Needed: 600 a year, two per robot, to close the outer ends of the elbow's bearings against dust and let fresh grease in. Each sits on the machined end of a boss about 169 mm across, over a 110 mm bore in which the tapered roller bearing's inner ring lies 4 mm deep and its outer ring 9.5 mm; four M10 threads are ready on a 140 mm circle. A clamping washer of 85 mm diameter turns with the pin and stands 6 mm proud of that face, and fitters grease with an M6 flush nipple while the arm may stand close to other machinery.

It is a round lid, so I turn it from C45 bar, spigot side first, and drill it on the mill.

The spigot enters the bearing's own bore by 3 mm with 0.06 mm of play. That centres the cap and still leaves 6.5 mm to the outer ring, and 1 mm to the level of the inner ring, which turns. A recess 93 mm across, reaching 9 mm above the boss's face, clears the turning washer by 4 mm all round and 3 mm above, and it serves as the grease room.

The rim is 168 mm across and 16 mm thick. That allows M10 heads to sink fully, with 6 mm of metal left under them, so no screw stands out to catch. The nipple's M6 thread goes through the roof, 31 mm off centre, in a shallow 1 mm spot that leaves its head only 2 mm proud. The outer edge has a 4 mm chamfer, and the cap is painted.

The model, in CadQuery:

```python
"""Elbow cap."""

import cadquery as cq

LEAD_IN = 0.8
CLEARANCE = 11
HEAD = 16
HOUSING = 0.03
SLIP = 0.06

CAP_SPIGOT, PIN_WASHER_T = 3, 10
bearing = 110
washer = 85
sunk = 4  # the bearing, under the fork's face
d, t = 168, 16
size, pcd = 10, 140  # the cap's screws: size and pitch circle

# Centred in the cup's seat, and hollow over the pin's washer.
spigot, recess, roof = (bearing - HOUSING - SLIP) / 2, washer / 2 + 4, PIN_WASHER_T - sunk + 3

NIPPLE_AT, NIPPLE_SUNK = (0, 31), 1  # the grease nipple's place and the depth of its spot; the seal behind the bearing has its lip toward the air, so that old grease is pushed out under it

cap = (
    cq.Workplane("XY")
    .circle(d / 2)
    .extrude(t)
    .faces(">Z").edges().chamfer(4)
    .faces("<Z").edges().chamfer(0.5)
)

cap_spigot = (
    cq.Workplane("XY")
    .circle(spigot)
    .extrude(-CAP_SPIGOT)
    .faces("<Z").edges().chamfer(LEAD_IN)
)

hollow = (
    cq.Workplane("XY", origin=(0, 0, -CAP_SPIGOT))
    .circle(recess)
    .extrude(CAP_SPIGOT + roof)
)

result = (
    cap.union(cap_spigot)
    .cut(hollow)
    .copyWorkplane(cq.Workplane("XY", origin=(0, 0, t)))
    .polarArray(pcd / 2, 45, 360, 4)
    .cboreHole(CLEARANCE, HEAD + 1, size)
    .copyWorkplane(cq.Workplane("XY", origin=(0, 0, t)))
    .pushPoints([NIPPLE_AT])
    .cboreHole(6, 14, NIPPLE_SUNK)
)
```
